- Lower half of the case of a handheld fibre microscope with a radio and a lithium cell inside; 4,000 a year.
- Datum: x back from the nose tip, y toward the thumb keys, seam at z = 0. An upper half closes on the seam.
- Optical block: 15 mm thick, centred on the seam, x 42 to 108. M2 screws at (49.3, ±6), support at (103.5, -9).
- Circuit board: 1.6 mm, top at z -1.3. M2 screws from above at (199.5, -25.5), (123.8, -13.2) and (183, 8.5); 2.2 mm locating holes at (139, 11) and (192, -27).
- Finger wheel: 18.6 mm diameter, x 65.8 to 78.4, axis at y -17, open to the forefinger.
- On the seam: 6 mm keys at x 64.5, 76.5 and 197.5; 2.5 mm light pipes at x 171 and 177; a light guide at x 48.6 to 50.8, which reaches 8.9 mm to each side of the seam; USB Micro-B at the rear, y 4.
- A 14 mm barrel leaves at the front.
- A soft TPE skin, 1.2 mm thick, is moulded over the case from x 82.4 to 186.
- Use at -10 to 40 °C.

The radio rules out a metal case, and the cell asks for a flame-rated plastic, so this is an injection moulding in PC-ABS V0. Walls are about 2 mm throughout the main body. The top side drafts at 1.5 degrees and the belly at 4 degrees, away from the seam.

Key and USB openings are split by the seam, which saves side cores. The wheel's window runs from x 64.6 to 79.2 and clears it by 0.8 mm or more at each end.

Two stepped pins, about 2 mm thick, locate the board. Three cored bosses carry it and take brass inserts in 3 mm holes, because the case screws may be undone for repair. The block's front screws enter from outside through sunk wells, and a separate post supports its rear.

Two tongues, 0.95 mm wide and 1.2 mm high, stand above the seam and line up the upper half.

The model, in CadQuery:

```python
"""Lower shell. It is drawn upside down, above the seam, and mirrored into place at the end."""

import math
import cadquery as cq

WALL, SKIN, DRAFT, BELLY_DRAFT, REAR_LEAN = 2, 1.2, 1.5, 4, -4.5
HEAD = ((6.8, 2.6, 10.4), (-10, 5, 8), (-17, 0.3, 9.7))
FLARE = ((14, 15.5, 2.8), (-10, 4.6, 8), (-17, 0.3, 9.7))
GRIP = ((14, 15.5, 2.8), (-29.3, 13.8, 2.8), (-30.1, 13, 2.8))
ROWS = ((56.5, HEAD), (71.5, HEAD), (80, FLARE), (84, FLARE), (132, GRIP), (207, GRIP))
OVALS = ((39.7, 12.8, 12.8), (46.5, 16, 13))  # x, half height, half width of the nose cone
COLLAR = ((29.8, 0), (29.8, 7), (30, 10.2), (30.5, 10.7), (34.3, 10.7), (34.8, 10.1), (36, 10.1), (36.6, 10.7), (41, 10.7), (41, 0))
COLLAR_BORE = ((28, 0), (28, 7.4), (31, 7.4), (31.2, 7.1), (33, 7.1), (33.4, 8.5), (43, 8.5), (43, 0))
CAP_X = 187.8
CHAMFER_X = 204.5
LENGTH = 207
GROOVE_X, GROOVE_W, GROOVE_DEPTH = 192.6, 1.3, 1.1
SCOOP_X, SCOOP_DEPTH = (90, 107), 1.8
WINDOW = ((64.6, -40, 0.3), (64.6, -14.5, 0.3), (79.2, -14.5, 0.3), (79.2, -40, 0.3))
GUIDE_SLOT = ((48.5, 25, 0.3), (50.9, 25, 0.3), (50.9, 13.1, 0.3), (48.5, 13.1, 0.3))
LIPS = ((134, 184, -32.8), (85, 165, 15.22))  # from, to, lower y of the seam's tongues
LIP_W, LIP_H = 0.95, 1.2
NOSE_SCREWS = ((49.3, 6), (49.3, -6))
CASE_SCREWS = ((199.5, -25.5), (123.8, -13.2), (183, 8.5))
BOARD_PINS, CHASSIS_REST = ((139, 11), (192, -27)), (103.5, -9)  # posts of the lower half
WELL_D, BOSS_D, CLEAR_D, INSERT_D, INSERT_L = 4.3, 6.6, 2.3, 3, 4
NOSE_SEAT = 10.2
KEY_D = 6
CAPTURE_X = 64.5
ZOOM_X = 76.5
POWER_X = 197.5
PIPE_XS = (171, 177)
PIPE_D = 2.5
USB_Y, USB_CUTS = 4, ((8.4, 3.4, 4), (12.6, 9, 1))  # width, height, depth: opening for a USB Micro-B socket, recess for the plug's grip
MAIN_TOP = -1.3
MAIN_T = 1.6
CHASSIS_T = 15
ROLL = math.degrees(math.atan2(GRIP[0][1] - GRIP[1][1], GRIP[0][0] - GRIP[1][0]))  # the sides close in toward the belly
SIDE = cq.Location((0, *GRIP[0][:2]), (1, 0, 0), ROLL) * cq.Location((0, 0, GRIP[0][2]))  # the flat side of the case, under the skin


def post(at, z0, z1, d, draft=0.6):
    """A boss or well of diameter d at z0, which widens upward."""
    return cq.Solid.makeCone(d / 2, d / 2 + (z1 - z0) * math.tan(math.radians(draft)), z1 - z0, cq.Vector(*at, z0))


def outline(corners, z, grow=0):
    """A convex outline at height z, grown all round; each corner is x, y and its radius."""
    arcs = []
    for before, (x, y, r), after in zip(corners[-1:] + corners[:-1], corners, corners[1:] + corners[:1]):
        u, v = [cq.Vector(end[0] - x, end[1] - y, 0).normalized() for end in (before, after)]
        inward, half = (u + v).normalized(), u.getAngle(v) / 2
        centre = cq.Vector(x, y, z) + inward * (r / math.sin(half))
        corner = centre - inward * ((r + grow) / math.sin(half))
        reach = (r + grow) / math.tan(half)
        arcs.append((corner + u * reach, centre - inward * (r + grow), corner + v * reach))
    edges = []
    for arc, following in zip(arcs, arcs[1:] + arcs[:1]):
        edges += [cq.Edge.makeThreePointArc(*arc), cq.Edge.makeLine(arc[2], following[0])]
    return cq.Wire.assembleEdges(edges)


def prism(corners, z0, z1, draft=1):
    """An outline raised from z0 to z1, which widens upward by its draft."""
    return ruled(outline(corners, z0), outline(corners, z1, (z1 - z0) * math.tan(math.radians(draft))))


def half_round(profile):
    return cq.Workplane("XY").polyline(profile).close().revolve(180, (0, 0, 0), (1, 0, 0))


def oval(x, high, wide, lean=0):
    """Half an ellipse, in as many edges as a section has."""
    cuts = (0, 10, 68, 105, 118, 135, 174, 180)
    arcs = [
        cq.Edge.makeEllipse(high, wide, pnt=cq.Vector(0, 0, 0), dir=cq.Vector(1, 0, 0), xdir=cq.Vector(0, 1, 0), angle1=a, angle2=b)
        for a, b in zip(cuts, cuts[1:])
    ]
    wire = cq.Wire.assembleEdges([*arcs, cq.Edge.makeLine(arcs[-1].endPoint(), arcs[0].startPoint())])
    return wire.moved(cq.Location((x, 0, 0), (0, 1, 0), lean))


def section(x, grow=0, lean=0):
    """The case's outline at x, under the skin and drawn above the seam; grown all round, on a plane that leans for draft."""
    (x0, before), (x1, after) = next(pair for pair in zip(ROWS, ROWS[1:]) if x <= pair[1][0])
    rounds = [[u + (v - u) * (x - x0) / (x1 - x0) for u, v in zip(a, b)] for a, b in zip(before, after)]
    tangents = [
        math.atan2(z1 - z0, y1 - y0) % math.tau - math.acos((r0 - r1) / math.hypot(y1 - y0, z1 - z0))
        for (y0, z0, r0), (y1, z1, r1) in zip(rounds, rounds[1:])
    ]
    turns = [math.radians(DRAFT), *tangents, math.radians(180 - BELLY_DRAFT)]
    arcs = [
        [cq.Vector(0, y + (r + grow) * math.cos(k), z + (r + grow) * math.sin(k)) for k in (a, (a + b) / 2, b)]
        for (y, z, r), a, b in zip(rounds, turns, turns[1:])
    ]
    top, belly = [cq.Vector(0, p.y + p.z * math.tan(k), 0) for p, k in ((arcs[0][0], turns[0]), (arcs[-1][2], turns[-1]))]
    edges = []
    last = top
    for arc in arcs:
        edges += [cq.Edge.makeLine(last, arc[0]), cq.Edge.makeThreePointArc(*arc)]
        last = arc[2]
    edges += [cq.Edge.makeLine(last, belly), cq.Edge.makeLine(belly, top)]
    return cq.Wire.assembleEdges(edges).moved(cq.Location((x, 0, 0), (0, 1, 0), lean))


def ruled(*sections):
    return cq.Solid.makeLoft(list(sections), True)


def scoop(deeper=0):
    """The forefinger's hollow; deeper, the bulge that it makes inside."""
    x0, x1 = SCOOP_X
    saddle = cq.Solid.makeLoft([
        section(x, -deeper).moved(cq.Location((0, dip, 0)))
        for x, dip in ((x0 - 0.5, -0.5), ((x0 + x1) / 2, SCOOP_DEPTH), (x1 + 0.5, -0.5))
    ])
    block = prism(((x0, -40, 1), (x0, -22.7 + deeper, 4.5), (x1, -26.9 + deeper, 1), (x1, -40, 1)), -1, 17)
    return cq.Workplane(obj=block).cut(saddle)


def room():
    """The hollow of a half; where the housing swells, it lags so that the wall stays even."""
    lag = cq.Location((0.8, 0, 0))
    hollow = ruled(
        oval(41.5, 11.3, 11, lean=1),
        oval(47.2, 14.2, 11.1),
        *[section(x, -WALL).moved(lag) for x, _ in ROWS[:-1]],
        section(CAP_X + 2, -WALL, 1),
        section(CAP_X + 3.2, SKIN - 2.2, 1),
        section(CHAMFER_X - 0.9, SKIN - 2.2, REAR_LEAN),
        section(LENGTH - 2.1, -2.3, REAR_LEAN),
    )
    return cq.Workplane(obj=hollow).cut(scoop(1.8)).union(half_round(COLLAR_BORE))


def seam_holes():
    """Key, light and USB openings, shared by both halves."""
    sizes = [(x, KEY_D + 0.4) for x in (CAPTURE_X, ZOOM_X, POWER_X)] + [(x, PIPE_D + 0.2) for x in PIPE_XS]
    holes = [cq.Solid.makeCylinder(d / 2, 8, cq.Vector(x, 13, 0), cq.Vector(0, 1, 0)) for x, d in sizes]
    usb = [
        prism([(LENGTH + dx, USB_Y + dy * w / 2, 0.5) for dx, dy in ((-deep, -1), (2, -1), (2, 1), (-deep, 1))], -h / 2, h / 2, -1)
        for w, h, deep in USB_CUTS
    ]
    return [*holes, *usb]


def wells(places, seat, foot):
    """Screw wells down to a seat, with their clearance holes."""
    return [cut for at in places for cut in (post(at, seat, 22, WELL_D), post(at, foot - 0.5, seat, CLEAR_D))]


def lips():
    """The tongues at the seam."""
    return [cq.Solid.makeBox(x1 - x0, LIP_W, 2 * LIP_H, cq.Vector(x0, y, -LIP_H)) for x0, x1, y in LIPS]


half = CHASSIS_T / 2
foot = MAIN_T - MAIN_TOP


def shell_outside():
    """A half before it is hollowed."""
    dark_body = ruled(oval(*OVALS[0], lean=1), oval(*OVALS[1]), *[section(x) for x, _ in ROWS[:-1]], section(CAP_X + 2))
    cap = ruled(section(CAP_X, SKIN, 1), section(CHAMFER_X, SKIN, REAR_LEAN), section(LENGTH, -1.5, REAR_LEAN))
    groove = prism([(GROOVE_X + dx * GROOVE_W / 2, y, 0.3) for dx, y in ((-1, -55), (1, -55), (1, 10), (-1, 10))], 0, 3, 3)
    cuts = [
        prism(WINDOW, 0, 20),
        prism(GUIDE_SLOT, 0, 20),
        *wells(NOSE_SCREWS, NOSE_SEAT, half),
        groove.moved(SIDE * cq.Location((0, 0, SKIN - GROOVE_DEPTH))),
    ]
    return (
        cq.Workplane(obj=dark_body)
        .union(half_round(COLLAR))
        .union(cap)
        .cut(scoop())
        .union(cq.Workplane().add(lips()))
        .cut(cq.Workplane().add(cuts))
    )


def shell_inside():
    """The room, less its bosses and posts, with the holes in them and at the seam."""
    inside = [post(at, half, 14, BOSS_D) for at in NOSE_SCREWS]
    inside += [post(at, foot, 19, BOSS_D - 0.6) for at in CASE_SCREWS] + [post(CHASSIS_REST, half, 19, 4.6)]
    inside += [step for at in BOARD_PINS for step in (post(at, foot, 19, 2.9), post(at, foot - MAIN_T - 0.8, foot, 2))]
    pins = [cq.Solid.makeCylinder(INSERT_D / 2, INSERT_L + 1, cq.Vector(*at, foot)) for at in CASE_SCREWS]
    pins += [post(at, foot, 14.5, 2.5, -0.6) for at in CASE_SCREWS] + [post(CHASSIS_REST, half, 13.2, 2.2, -0.6)]
    return room().cut(cq.Workplane().add(inside)).union(cq.Workplane().add([*pins, *seam_holes()]))


result = shell_outside().cut(shell_inside()).mirror("XY")
```
